Petrol must never reach the wooden floor under the tank. We need a tray that catches spills and leads them to a hose.

Take x forward and y left from mid-aircraft, z up from the floor's top. The tank, 246×156 with 12 mm rounded edges, stands at (12, 0) and weighs 3.6 kg full. For removal it tilts nose-up by 2° about its rear lower edge and slides forward over the tray's edge. A wall stands behind it at x −123. The pump, 108×44, lies at (143, −109), held down by a strap 20 wide and 1 thick that goes right round it.

The floor, 3 thick, has a 21 mm hole at (124, 70). Below it a hose of 6 mm bore takes the drain, and needs 12 mm to grip.

Temperatures run from −20 to +40 °C. Quantity: 60 a year, one each.

Walls, sumps, hose spigots and pump seat in one leak-tight piece suit powder printing. PA12 stands petrol, and a fuel-proof two-pack paint closes its pores.

The tank's part is 260 × 166 mm outside with 1 mm walls, so the tank has 6 mm at each end and 4 mm at each side. A side wing of 118 mm takes the pump.

The rim is 8 mm high, 7 above the floor. Tilted by 2°, the tank's front rises 222 × tan 2° = 7.8 mm and clears it.

The pump stands on a seat 6 mm high, with two thin ribs near its ends. The strap goes through a passage in the seat, above the tray's floor, so no slot pierces the tray.

At each of two drains, a 20 mm sump, 6 mm deep, narrows to a spigot of 6 mm with a small barb and a 4 mm bore.

The drains lie in opposite corners, at (124, 70) and (−106, −70). In a climb petrol runs aft, and the front sump's edge lies 232 mm ahead of the rear wall: with that drain alone, beyond atan(7 / 232) = 1.7° nose-up, a lasting leak would top the rear rim and wet the wooden floor. The rear sump's edge lies 2 mm from that wall. On a slope with the right side low, petrol runs to the pump's wing, whose outer wall lies 195 mm from the front sump's edge, which alone would allow atan(7 / 195) = 2.1°. From the rear sump's edge it is 55 mm, which allows atan(7 / 55) = 7.3°.

A slope that falls to the right and toward the nose at once remains a weak spot. Measured down the slope, the wing's front corner then lies up to 203 mm from both sumps' edges, and a lasting leak tops the rim there beyond atan(7 / 203) = 2.0°. With petrol aboard, the aircraft must be parked on flatter ground than that.

The floor's designer is asked for a second 21 mm hole, at (−106, −70), and the designer of the belly's shell for an 11 mm hole below it, for the grommet of a second drain hose, 8 mm outside.

The model, in CadQuery:

```python
"""Drip tray."""

import cadquery as cq

PLY = 3
TANK = (246, 156, 122)
TANK_X = 12
TRAY, TRAY_WALL, TRAY_WING = (TANK[0] + 14, TANK[1] + 10, 8), 1, (118, 52)  # under tank, filler, pump and their couplings
SUMP_AT, SUMP_D, SUMP_DEPTH, SPIGOT_D, SPIGOT_L = (124, 70), 20, 6, 6, 12
REAR_SUMP_AT = (-106, -70)  # in the opposite corner; it drains the tray in a climb
PUMP, PUMP_AT, PUMP_SEAT = (108, 44, 28), (143, -109), 6
STRAP_W = 20
LOW = (True, True, False)
SIDES = (1, -1)  # left, right


def make_drip_tray():
    """Sealed nylon, which petrol does not harm. It keeps spills and leaks off plywood and ABS, and drains overboard; z = 0 lies on the deck."""
    def plan(less, z):
        x0, x1 = TANK_X - TRAY[0] / 2 + less, TANK_X + TRAY[0] / 2 - less
        y0, y1 = -TRAY[1] / 2 + less, TRAY[1] / 2 - less
        wing_x0, wing_x1 = PUMP_AT[0] - TRAY_WING[0] / 2 + less, PUMP_AT[0] + TRAY_WING[0] / 2 - less
        wing_y0, wing_y1 = PUMP_AT[1] - TRAY_WING[1] / 2 + less, PUMP_AT[1] + TRAY_WING[1] / 2 + 2 - less
        return (
            cq.Workplane("XY", origin=(0, 0, z))
            .polyline([
                (x0, y0), (wing_x0, y0), (wing_x0, wing_y0), (wing_x1, wing_y0),
                (wing_x1, wing_y1), (x1, wing_y1), (x1, y1), (x0, y1),
            ])
            .close()
            .extrude(TRAY[2])
            .edges("|Z")
            .fillet(5)
        )

    tray = plan(0, 0).cut(plan(TRAY_WALL, TRAY_WALL))

    # the pump's strap passes through its seat, above the floor
    seat = cq.Workplane("XY", origin=(*PUMP_AT, 0))
    tray = (
        tray
        .union(seat.box(STRAP_W + 8, PUMP[1], PUMP_SEAT, centered=LOW))
        .cut(seat.workplane(offset=TRAY_WALL).box(STRAP_W + 2, PUMP[1], PUMP_SEAT - PLY - TRAY_WALL, centered=LOW))
        .union(
            seat.pushPoints([(way * (PUMP[0] / 2 - 8), 0) for way in SIDES])
            .box(1.5, PUMP[1] - 8, PUMP_SEAT, centered=LOW)
        )
    )

    r, tip = SPIGOT_D / 2, -SUMP_DEPTH - SPIGOT_L
    sump = turned((0, 0), (SUMP_D / 2, 0), (SUMP_D / 2, -2), (r, -SUMP_DEPTH), (r, tip + 4), (r + 0.4, tip + 4), (r - 0.2, tip), (0, tip))
    drain = turned((0, TRAY_WALL), (SUMP_D / 2 - 1, TRAY_WALL), (SUMP_D / 2 - 1, -1.2), (r - 1, 0.6 - SUMP_DEPTH), (r - 1, tip), (0, tip))
    for x, y in (SUMP_AT, REAR_SUMP_AT):
        tray = tray.union(sump.translate((x, y, 0))).cut(drain.translate((x, y, 0)))
    return tray


def turned(*profile):
    """A solid of revolution about z, from (radius, z) corners."""
    return cq.Workplane("XZ").polyline(profile).close().revolve(360, (0, 0), (0, 1))


result = make_drip_tray()
```
